Design the lower half of the housing where one fibre cable splits into four.

- Datum: y along the axis from the end where the trunk enters; mm.
- Trunk: 3.0 diameter, its jacket ends at y 9.
- Legs: four 3.0 cables, two by two and touching, leave at the far end.
- A guide disk, 7.7 diameter and 1.2 thick, stands across the axis at y 22. The legs' jackets butt on its far side.
- An upper half closes the housing on the plane through the axis. It should share this part's shape, apart from a pouring window.
- Thixotropic epoxy is then poured in. It must hold at least 8 of every jacket and must not run out at the ends.
- A shrink sleeve, 0.35 thick, goes over everything, and the result must pass a 12 slot.
- Indoors; 30,000 a year.

The resin will carry the pull, so this half is a mould for it: a thin trough, injection moulded in PC-ABS with 1.0 walls.

The disk sets the bore at 7.9 and the outside at 9.9, or 10.6 with the sleeve, which passes the 12 slot. The length is 33. That leaves 8 mm of trunk jacket and 8.8 mm of each leg inside the resin room. The trunk end tapers to 6.4 so that the sleeve runs down smoothly.

Two ribs form a groove for the disk with 0.15 of play. At the far end the opening is a rounded square, 5.8 wide, that bites 0.1 into the jackets of the four legs. It leaves four gaps in the valleys between neighbouring legs, each about 1.9 wide and 1.4 deep. A thin resin would run out there, so the epoxy has to be the thixotropic one, which stands in gaps of this size. At the trunk end the lip fits the 3.0 jacket.

Two posts, 1.2 in diameter, stand on one side of the parting face and two 1.35 holes lie on the other. Turned over, the same shape mates with itself, so the upper half needs only its window added.

CAD program (OpenSCAD, mm):

```openscad
// Fan-out half. Its lips close on the jackets, and its posts enter the cover's holes

$fn = 96;
eps = 0.01;

DRAFT = 0.5;
LAP = 0.4;
SLIDE = 0.15;
CABLE_D = 3.0;
FAN_D = 9.9;
FAN_L = 33;
FAN_TIP_D = 6.4;
FAN_CONE = 5.5;
FAN_WALL = 1.0;
FAN_RIB_D = 7.3;
DISK_Y = 22;
DISK_T = 1.2;
FAN_POSTS = [8, 17.5];
FAN_POST_X = 3.3;
FAN_POST_D = 1.2;
FAN_POST_H = 1.3;
FAN_BOSS_D = 3;
FAN_BITE = 0.1;

// A polygon of [radius, y] points, revolved about y.
module turned(points, arc = 360) {
    rotate([-90, 0, 0])
        rotate_extrude(angle = arc)
            polygon(points);
}

FAN_BORE = FAN_D - 2 * FAN_WALL;
FAN_SKIN = [[FAN_TIP_D / 2, 0], [FAN_D / 2, FAN_CONE], [FAN_D / 2, FAN_L]];
FAN_GROOVE = [DISK_Y, DISK_Y + DISK_T + SLIDE];
FAN_MOUTH_Y = FAN_L - FAN_WALL;
FAN_RIBS = [
    for (a = [FAN_GROOVE[0] - FAN_WALL, FAN_GROOVE[1]])
        [[FAN_BORE / 2, a], [FAN_RIB_D / 2, a],
         [FAN_RIB_D / 2, a + FAN_WALL], [FAN_BORE / 2, a + FAN_WALL]]
];
FAN_ROOM = [
    [CABLE_D / 2, FAN_WALL],
    [FAN_TIP_D / 2 - FAN_WALL + LAP / 2, FAN_WALL],
    [FAN_BORE / 2, FAN_CONE + LAP / 2],
    each FAN_RIBS[0],
    each FAN_RIBS[1],
    [FAN_BORE / 2, FAN_MOUTH_Y],
    [0, FAN_MOUTH_Y]
];

// The room of the four jackets, from the disk out through the mouth.
module leg_way() {
    side = 2 * (CABLE_D - FAN_BITE);
    r = CABLE_D / 2 - FAN_BITE;
    translate([0, FAN_GROOVE[1], 0])
        rotate([-90, 0, 0])
            linear_extrude(height = FAN_L)
                offset(r = r) offset(delta = -r)
                    square(side, center = true);
}

// The blocks under the posts and holes, widest at the skin and narrowed by the draft towards the lips.
// They run on past the lips, so that the room is kept clear of them there.
module bosses() {
    x0 = FAN_POST_X - FAN_BOSS_D / 2;
    x1 = FAN_D;
    spread = FAN_D * tan(DRAFT);
    size = [x1 - x0, FAN_BOSS_D];
    bottom = [size[0] + spread, size[1] + spread];
    top = [size[0] - spread, size[1] - spread];
    for (x = [-(x0 + x1) / 2, (x0 + x1) / 2], y = FAN_POSTS)
        translate([x, y, -FAN_D / 2])
            linear_extrude(height = FAN_D, scale = [top[0] / bottom[0], top[1] / bottom[1]])
                square(bottom, center = true);
}

module posts() {
    for (y = FAN_POSTS)
        translate([FAN_POST_X, y, -eps])
            cylinder(d = FAN_POST_D, h = FAN_POST_H + eps);
}

module holes() {
    for (y = FAN_POSTS)
        translate([-FAN_POST_X, y, -(FAN_POST_H + SLIDE)])
            cylinder(d = FAN_POST_D + SLIDE, h = FAN_POST_H + SLIDE + eps);
}

module half() {
    difference() {
        turned([[0, 0], each FAN_SKIN, [0, FAN_L]], arc = 180);
        // The hollow, less the bosses that stand in it
        difference() {
            union() {
                turned([[0, -eps], [CABLE_D / 2, -eps], each FAN_ROOM]);
                leg_way();
            }
            bosses();
        }
        holes();
    }
    posts();
}

half();
```
